A walking toy of up to 750 g stands on four of these, one under each foot, on hard floors. The two front ones must stay fast on their hubs and grip both ways. The two rear ones sit on rollers and turn with them.

All axes are 7 mm above the floor. The rear hub is 13.6 mm long, 8.1 mm across in the middle and 8.0 at the ends. The front hub is made by two foot halves that meet in the middle, where it is 8.05 mm, and it widens to 8.2 toward the sides. The opening in the sole is 14.2 mm long and 14.8 wide. With a hand on the toy's back a single tyre may carry 32 N. One design for both places, please: 400,000 a year.

The grip has to come from the material, and the hold on the hub from stretch, so it is a soft ring moulded in TPE. That runs on ordinary presses and needs no curing.

The bore is 7.6 mm in the middle, about half a millimetre under both hubs. Stretched on, it holds without glue, and the same tyre fits front and rear. It opens slightly toward both ends so that the core pins draw.

The axis height gives the 14 mm diameter, as moulded. Rubber keeps its volume, so on an 8.1 mm hub the tyre grows to √(14² − 7.6² + 8.1²) = 14.3 mm. All four axes then stand about 0.15 mm higher, and the toy stays level. The opening is only 14.2 mm long, but the top of the sole lies 1.8 mm below the axis, where the tyre measures 13.8 mm, so it clears by 0.2 mm at each end. The tread is crowned: 14 mm in the middle, 13.6 near the edges, and then a small bevel. A foot that comes down a little tilted then still lands on rubber, and the mould can part on the crown. At 13.2 mm wide it keeps 0.8 mm from each side of the opening. The wall is about 3 mm thick, enough to give under 32 N.

The part in CadQuery (millimetres):

```python
"""Tyre. It is crowned, and stretched onto its hub."""

import math
import cadquery as cq

SLIGHT = 0.6
ROLLER_D, ROLLER_HUB_D, ROLLER_W, TYRE_STRETCH = 14, 8.1, 13.6, 0.5

r, half = ROLLER_D / 2, ROLLER_W / 2 - 0.2
bore_r = (ROLLER_HUB_D - TYRE_STRETCH) / 2
mouth_r = bore_r + half * math.tan(math.radians(SLIGHT))

tyre = (
    cq.Workplane("XZ")
    .polyline([
        (mouth_r, -half),
        (r - 0.6, -half),
        (r - 0.2, 0.4 - half),
        (r, 0),
        (r - 0.2, half - 0.4),
        (r - 0.6, half),
        (mouth_r, half),
        (bore_r, 0),
    ])
    .close()
    .revolve(360, (0, 0, 0), (0, 1, 0))
)

result = tyre
```
